- Keeps a quadcopter's battery where the pupil has trimmed it, under a flat plywood deck.
- Battery: 24 mm wide, 50 mm long, in smooth shrink wrap. An elastic band presses it up against the deck with about 13 N.
- A crash pushes battery and payload along the deck with 5.6 N.
- With the band pulled away, the battery must slide a few millimetres fore and aft by hand.
- Deck, from its centre: openings begin 12 mm to each side, and the front edge is at 20.5 mm.
- Height under the deck is scarce.
- Fitted by pupils, without wet glue. 2,000 a year.

The grip needed is 5.6 / 13 = 0.43 as a coefficient of friction, too much to trust to shrink wrap on bare plywood. Rubber should give about 0.8, so some 10 N; a pull test has to confirm it.

The pad is EPDM sheet with its own adhesive, so pupils peel it and stick it on. A steel-rule die cuts the plain outline cheaply.

It is 22 mm wide, which keeps it 1 mm short of the openings on each side and still supports the battery over nearly its full width. At 38 mm long it stops 1.5 mm behind the deck's front edge. It is also 12 mm shorter than the battery, which can shift for trim and still cover it.

A thickness of 0.5 mm is enough for grip and takes little height. The corners have a 2 mm radius, because square ones peel first.

The model, in CadQuery:

```python
"""Battery pad. Self-adhesive rubber under the deck: the band presses the battery onto it, so that it stays where it was trimmed."""

import cadquery as cq

GRIP_W = 22
GRIP_L = 38
GRIP_T = 0.5
GRIP_R = 2

result = (
    cq.Workplane("XY")
    .rect(GRIP_W, GRIP_L)
    .extrude(GRIP_T)
    .edges("|Z")
    .fillet(GRIP_R)
)
```
